Objects slip against the lacquered palm of our prosthetic hand. Please design a grip surface for it.

Measure x from the wrist joint toward the fingers, y toward the thumb, z out of the back. The palm's skin lies at z -24 at x 52 and rises to -17 at x 70, then turns up to the finger roots near x 83. Its nylon shell is 1.8 mm thick, and you may sink up to 1 mm into it. Stay less than 0.5 mm proud, so that the fingers can close.

The thumb's mound takes the palm behind x 57 from y 8 upward. Four knuckles lie at x 94, 96, 94 and 88, y 30, 10, -10 and -29.5; folded fingers need 9 mm round each. The fingers fan out from the x direction, by 6, 2, -2 and -6° toward the thumb. Tendons leave the shell's front edge there, in line with the fingers, through slots 6.4 mm wide and down to z -11.2, or -13.2 at the last. Two shell screws at x 70, y 0 and -18.4, must stay reachable from below.

It wears out and gets replaced. 150 hands a year.

The surface has to grip, bend round the palm's front edge and come off again, so it is a thin NBR sheet, compression moulded to the palm's curve. The mould parts along the pad's back.

It is 1.1 mm thick: 0.8 sunk into the shell, which keeps 1 mm of wall (0.8 along the bend of its front edge), and 0.3 proud, so that objects meet rubber first. Transfer tape holds it. Peeling it back uncovers both screws, so they need no openings in the grip surface.

In plan it runs from x 50 to the front edge, and from y -35 to the thumb side. There its outline steps forward to x 58.5 to stay clear of the mound. Corners are rounded by 4 mm, so that they don't lift easily. At the front it climbs to z -7.3 between the finger roots, with clearances for the folded fingers and a notch round each tendon. A slot of 8.5 x 3 mm lies near the rear edge.

The part in CadQuery (millimetres):

```python
"""Palm pad. It wraps the palm's front edge up to the roots of the fingers. It is a wearing part, held by transfer tape, and is peeled back to reach the shell's screws."""

import math
import cadquery as cq

FAR = 60  # past any skin
FINGERS = {"index": (94, 30, 6), "middle": (96, 10, 2), "ring": (94, -10, -2), "little": (88, -29.5, -6)}
HAND_ROWS = [
    (-19, -29, 29, -19, 21, 3, 0), (0, -30.5, 30.5, -22, 22.5, 3, 0), (10, -32.5, 34, -25, 22, (3.2, 3), 2),
    (20, -35.5, 38.5, -26.5, 20.5, (3.2, 3), 4), (32, -37.5, 41.5, -27, 19.5, (3.2, 3), 4), (44, -39, 42, -26, 19.2, (3.2, 3), 4),
    (52, -40, 42, -24, 19.4, (3.2, 3), 4), (60, -41, 42, -20.5, 20.2, (3.1, 3), 4), (70, -41.5, 42, -17, 23, (2.9, 3), 4),
    (80, -42, 42, -14, 25.5, (2.8, 3), 4), (90, -42, 42, -12, 26.6, (2.8, 3), 4), (102, -41.5, 41.5, -11, 26.4, (2.8, 3), 4)]
HOOD_R = 17
HAND_SIDE = [(-16, -5.8), (-8.5, -29), (70, -29), (78.5, -13.5), (82, -8.5), (83.3, 2), (85, 8), (93.5, 16), (99.8, 25), (99.8, 30), (11, 30), (3.5, 16.6)]
KNUCKLE_ROOM = 9
PAD_PLAN, PAD_CORNER, PAD_SUNK, PAD_PROUD, PAD_TOP = [(50, -35), (50, 4), (58.5, 9), (58.5, 29.5), (70, 34.3), (92, 37.7), (92, -35)], 4, 0.8, 0.3, -7.3
PAD_SLOT, TENDON_SLOT = ((53.5, 62), (-1.5, 1.5)), (6.4, (-11.2, -11.2, -11.2, -13.2))  # tendons: width and floors
HOUSING_X = (-47.5, -13)


def section(x, y0, y1, z0, z1, n, mid):
    """The outline across X at x: y0 to y1 wide at height mid, z0 to z1 high. n, (above, below): 2 an ellipse, 3 full, 6 nearly square."""
    y, half, edges = (y0 + y1) / 2, (y1 - y0) / 2, []
    for high, power in zip((z1 - mid, z0 - mid), n):
        turns = [k * math.pi / 400 for k in range(401)]
        rise = [abs(math.sin(t)) ** (2 / power) if 0 < k < 400 else 0 for k, t in enumerate(turns)]
        fine = [cq.Vector(x, y + half * math.copysign(abs(math.cos(t)) ** (2 / power), math.cos(t)), mid + high * r) for t, r in zip(turns, rise)]
        run = [0]
        for a, b in zip(fine, fine[1:]):
            run.append(run[-1] + (b - a).Length)
        points = [fine[0]]
        for k in range(1, 12):
            s = run[-1] * k / 12
            i = sum(r <= s for r in run) - 1
            points.append(fine[i] + (fine[i + 1] - fine[i]) * ((s - run[i]) / (run[i + 1] - run[i])))
        points.append(fine[-1])
        ways = [cq.Vector(0, 0, way * high).normalized() * (run[-1] / 12) for way in (1, -1)]
        edges.append(cq.Edge.makeSpline(points, tangents=ways, parameters=list(range(13)), scale=False))
    return cq.Wire.assembleEdges(edges)


def even(rows):
    """Rows at even steps, on curves that pass through the given ones and never overshoot them: a loft through uneven sections bulges."""
    flat = [(*r[:5], *(r[5] if isinstance(r[5], tuple) else (r[5], r[5])), r[6]) for r in rows]
    steps = [math.hypot(b[0] - a[0], max(abs(v - u) for u, v in zip(a[1:5], b[1:5]))) for a, b in zip(flat, flat[1:])]
    rates = [[(v - u) / h for u, v in zip(a, b)] for a, b, h in zip(flat, flat[1:], steps)]
    slopes = [rates[0], *([2 * p * q / (p + q) if p * q > 0 else 0 for p, q in zip(a, b)] for a, b in zip(rates, rates[1:])), rates[-1]]
    out, count = [], min(max(round(sum(steps) / 15), 20), 40)
    for i in range(count):
        s, k = i * sum(steps) / (count - 1), 0
        while k < len(steps) - 1 and s > steps[k]:
            s, k = s - steps[k], k + 1
        t, h = s / steps[k], steps[k]
        r = [(1 + 2 * t) * (1 - t) ** 2 * a + t * (1 - t) ** 2 * h * p + t * t * (3 - 2 * t) * b + t * t * (t - 1) * h * q for a, b, p, q in zip(flat[k], flat[k + 1], slopes[k], slopes[k + 1])]
        out.append((*r[:5], (r[5], r[6]), r[7]))
    return out


def body(rows, wall):
    """A smooth solid along X through the rows, less a layer of that wall. It runs 1 mm past both ends."""
    def slope(k, i):
        a, b = rows[max(k - 1, 0)], rows[min(k + 1, len(rows) - 1)]
        return (b[i] - a[i]) / (b[0] - a[0])

    inner = [(r[0], *(r[i] + wall * math.hypot(1, slope(k, i)) * (1 if i % 2 else -1) for i in range(1, 5)), *r[5:]) for k, r in enumerate(rows)]
    inner[0] = (inner[0][0] - 1, *inner[0][1:])
    inner[-1] = (inner[-1][0] + 1, *inner[-1][1:])
    return cq.Workplane(obj=cq.Solid.makeLoft([section(*row) for row in even(inner)]))


def hand_side(inset):
    """The hand's outline from the side, as a block across the hand: round about the wrist's axis, drawn out to a ridge over the knuckles."""
    outline = (
        cq.Workplane("XZ", origin=(0, FAR, 0))
        .polyline(HAND_SIDE)
        .moveTo(*HAND_SIDE[-1])
        .threePointArc((-HOOD_R, 0), HAND_SIDE[0])
        .wire()
    )
    front = outline.vertices(cq.selectors.BoxSelector((78, FAR - 1, -14), (94, FAR + 1, 17))).vals()
    return (
        cq.Workplane("XZ", origin=(0, FAR, 0))
        .add(outline.val().fillet2D(8, front))
        .toPending()
        .offset2D(-inset)
        .extrude(2 * FAR)
    )


def finger_notch(floor, margin):
    """For a folded finger and its tendon."""
    width = TENDON_SLOT[0]
    knuckle = cq.Workplane("XY").box(2 * KNUCKLE_ROOM + margin, 2 * (KNUCKLE_ROOM + margin), FAR).translate((-margin / 2, 0, -FAR / 2))
    tendon = (
        cq.Workplane("YZ")
        .center(0, floor / 2)
        .slot2D(2 * margin - floor, width + 2 * margin, 90)
        .extrude(HOUSING_X[1] - 5 - margin)
    )
    return knuckle.union(tendon)


def pad_column():
    column = (
        cq.Workplane("XY", origin=(0, 0, PAD_TOP))
        .polyline(PAD_PLAN)
        .close()
        .extrude(-FAR)
        .edges("|Z")
        .fillet(PAD_CORNER)
    )
    xs, ys = PAD_SLOT
    slot = (
        cq.Workplane("XY", origin=(sum(xs) / 2, sum(ys) / 2, PAD_TOP))
        .rect(xs[1] - xs[0], ys[1] - ys[0])
        .extrude(-FAR)
        .edges("|Z")
        .fillet(1.4)
    )
    column = column.cut(slot)
    for (x, y, fan), floor in zip(FINGERS.values(), TENDON_SLOT[1]):
        column = column.cut(finger_notch(floor, 0.2).rotate((0, 0, 0), (0, 0, 1), fan).translate((x, y, 0)))
    return column


def under_skin(depth):
    """The hand, less a layer of that depth."""
    return body(HAND_ROWS, depth).intersect(hand_side(depth))


result = pad_column().cut(under_skin(PAD_SUNK)).intersect(under_skin(-PAD_PROUD))
```
